A small plastic socket is screwed to the painted metal cover of a motor, and its seven wires pass through a window in that cover. This part makes the joint tight to IP65. Positions are from the window's centre.

- The socket's base is 19.4 x 17 mm, with 2.8 mm corner radii.
- Four feet, 0.7 mm high, stand in its corners, everywhere beyond 4.6 mm across and 4.4 mm along. They rest on the cover and set the gap.
- A spigot of 15.2 x 4.8 mm goes through into the window.
- Two M2 screws pass through 2.3 mm holes in feet on one diagonal, 6.5 mm across and 5 mm along. They press with about 150 N each, and the plastic must not bow.
- 60,000 a year.

Two small screws in plastic can spare little force, so the seal has to be soft. Closed-cell sponge squeezed by 30% pushes back with roughly 0.1 MPa. On about 150 mm² that is 15 N of the 300 N available. Solid rubber at the same squeeze would want over 100 N and could bow the base.

The sheet is 1.0 mm thick, and the feet close it to 0.7 mm. The feet take up the corners, so the gasket becomes a cross: 19.4 mm across and 17 mm along, with its corners cut out 0.3 mm clear of the feet. The screws run through the feet and need no holes in it; they only press its edge in by 0.1 mm.

The window is 15.6 x 5.2 mm, 0.2 mm clear of the spigot all round. That leaves 1.9 mm of sponge at its ends and 1.5 mm at its sides. Beside the screw holes about 1.2 mm of that is pressed, the narrowest place. The shape is flat and is cut with a steel-rule die.

The part in OpenSCAD (millimetres):

```openscad
// Socket gasket.

$fn = 96;

SIGNAL_W = 19.4;
SIGNAL_L = 17;
SIGNAL_R = 2.8;
WINDOW_W = 15.6;
WINDOW_L = 5.2;
WINDOW_R = 1.5;
SOCKET_GASKET_T = 1;
// the socket's four feet set the gasket's squeeze
FOOT_X = 4.6;
FOOT_Y = 4.4;
FOOT_PLAY = 0.3;

module rounded_rectangle(w, l, r) {
    offset(r = r)
        square([w - 2 * r, l - 2 * r], center = true);
}

// The four corners beyond the inner edges of the socket's feet.
module socket_corners(play = 0) {
    for (x = [-1, 1], y = [-1, 1])
        translate([x * (FOOT_X + SIGNAL_W / 2), y * (FOOT_Y + SIGNAL_L / 2)])
            rounded_rectangle(SIGNAL_W + 2 * play, SIGNAL_L + 2 * play, 0.5 + play);
}

linear_extrude(height = SOCKET_GASKET_T)
    difference() {
        rounded_rectangle(SIGNAL_W, SIGNAL_L, SIGNAL_R);
        rounded_rectangle(WINDOW_W, WINDOW_L, WINDOW_R);
        socket_corners(FOOT_PLAY);
    }
```
